Each battery of a cargo drone stands in a cage hung under the belly plate. This piece forms the cage's floor and ends. Datum: the cage's middle at the plate's underside, y lengthwise.

- Battery: 111 × 253 mm in plan, 10 kg. It stands on two foam strips, 100 × 18 mm and 8.4 mm thick when squeezed, with its underside 123.7 mm below the datum. The strips lie across the floor, centred at y = ±95.
- Foam glide pads, 50 × 20 × 2.4 mm, are glued inside each end, centred 30.5 mm below the datum.
- Flat side plates, 1.9 mm thick, close the long sides. The cage is 118 mm wide over them.
- The plate's window is 118.6 × 268 mm. M6 bolts come down at x = ±42, y = ±148.
- Load: up to 430 N downward, from the battery at full thrust without payload.
- Outdoor use; 400 needed a year.

One folded strip gives floor, ends and bolting flanges without a joint in the load path. It is laser-cut from 1.9 mm 5052-H32, which takes an inside bend radius equal to its thickness.

The strip is 114.2 mm wide, so the two side plates bring the cage to 118 mm. The ends stand 260 mm apart outside and 256.2 mm inside, which leaves the battery 1.6 mm at each end for the glide pads. The floor's upper face lies 132.1 mm below the plate, as battery and foam ask.

The flanges reach 28 mm outward and overlap the plate by 24 mm beyond its window. Their four 6.6 mm holes share the 430 N, about 108 N a bolt. Slots in the ends save about 50 g, and a plain band between them backs the glide pads.

Two 8 mm holes at x = 0, y = ±115, between the foam strips and the ends, drain the floor. The slots start 18.1 mm above it and the battery's underside lies only 8.4 mm above it, so without the holes rain could stand 9.7 mm up the battery. Water from between the strips reaches them through the 7.1 mm that each strip leaves open at either side plate.

The model, in build123d:

```python
"""Cage strap. Floor, ends and flanges of a battery cage.
Drawn from the middle of the floor's underside, 134 below the brief's datum; z points up."""

import math
from build123d import *

CLEAR = {3: 3.4, 4: 4.5, 5: 5.5, 6: 6.6, 8: 9}
CAGE_W, CAGE_L, CAGE_H, CAGE_T, CAGE_FLANGE = 118, 260, 134, 1.9, 28
CAGE_BOLT = (42, CAGE_L / 2 + 18)
CAGE_SLOT_W, CAGE_SLOTS, CAGE_SLOT_R = 32, ((20, 91), (116, 125)), 1.5
CAGE_END_SLOTS = (-28, 28)
CAGE_DRAIN_D, CAGE_DRAIN_Y = 8, 115                     # in the floor, between the foam strips and the ends


def four(x, y):
    return [(x, y), (-x, y), (-x, -y), (x, -y)]


def cage_slots(plane, centres):
    with BuildSketch(plane) as slots:
        for low, high in CAGE_SLOTS:
            with Locations(*((c, (low + high) / 2) for c in centres)):
                RectangleRounded(CAGE_SLOT_W, high - low, CAGE_SLOT_R)
    return slots.sketch


t, l, h = CAGE_T, CAGE_L / 2, CAGE_H
with BuildPart() as strap:
    with BuildSketch(Plane.YZ) as section:
        Polygon((-l, 0), (l, 0), (l, h - t), (l + CAGE_FLANGE, h - t), (l + CAGE_FLANGE, h), (l - t, h), (l - t, t), (t - l, t), (t - l, h),
                (-l - CAGE_FLANGE, h), (-l - CAGE_FLANGE, h - t), (-l, h - t), align=None)
        for corners, radius in (([(l, 0), (l - t, h)], 2 * t), ([(l - t, t), (l, h - t)], t)):
            fillet(section.vertices().filter_by(lambda v: any(math.dist((abs(v.X), v.Y), c) < 0.01 for c in corners)), radius)
    extrude(amount=CAGE_W / 2 - t, both=True)
    extrude(cage_slots(Plane.XZ, CAGE_END_SLOTS), l + 1, both=True, mode=Mode.SUBTRACT)
    with Locations(*((x, y, h) for x, y in four(*CAGE_BOLT))):
        Hole(CLEAR[6] / 2, t)
    with Locations((0, CAGE_DRAIN_Y, t), (0, -CAGE_DRAIN_Y, t)):
        Hole(CAGE_DRAIN_D / 2, t)

result = strap.part
```
